On each of two short gear shafts in a robot's wrist, two 6004 ball bearings (20 × 42 × 12) stand with 22 mm between their facing sides. The piece wanted here keeps them apart on the 20 mm shaft. An M8 screw in one end of the shaft clamps a spur gear, bearing, spacer and second bearing against a mitre gear, which an M5 or M6 screw holds at the other end. That smaller screw limits the force to 10 kN at most.

It turns with the shaft and must not touch the bearings' cages or outer rings; the inner rings are about 27 mm across at their faces. It runs in grease. Two per robot, 600 a year.

The clamp force passes through this sleeve, so length and square ends are what count. It is turned from C45 tube and faced to 22 mm.

The bore is 20.2 mm. It slides over the shaft with 0.2 mm of play, because the bearings do the centring. The outside is 26 mm, just under the inner rings' 27 mm, so it bears on them and on nothing that stands still.

The 0.3 mm chamfers leave a ring from 20.8 to 25.4 mm at each end. The inner rings' own corners are rounded by up to 1 mm, so they may touch it only from 22 mm outward, which is 127 mm². There 10 kN gives 79 MPa, well within what C45 bears without hardening. The chamfers also keep burrs off the bearing faces. No coating is needed in grease, and one would only blur the length.

The model, in FreeCAD:

```python
"""Bearing spacer."""

import FreeCAD as App
import Part
from FreeCAD import Vector

STUB_SPAN = (17, 36)
CROSS_BEARING = (20, 42, 12)
CROSS_BEARINGS_AT = (STUB_SPAN[1], 70)
SPACER = 26

bearing = CROSS_BEARING
outside = SPACER
start = CROSS_BEARINGS_AT[0] + CROSS_BEARING[2]
end = CROSS_BEARINGS_AT[1]

bore = bearing[0] + 0.2
sleeve = Part.makeCylinder(outside / 2, end - start, Vector(0, 0, start))
sleeve = sleeve.cut(Part.makeCylinder(bore / 2, end - start, Vector(0, 0, start)))
sleeve = sleeve.makeChamfer(0.3, [e for e in sleeve.Edges if isinstance(e.Curve, Part.Circle)])

result = sleeve
Part.show(result)
```
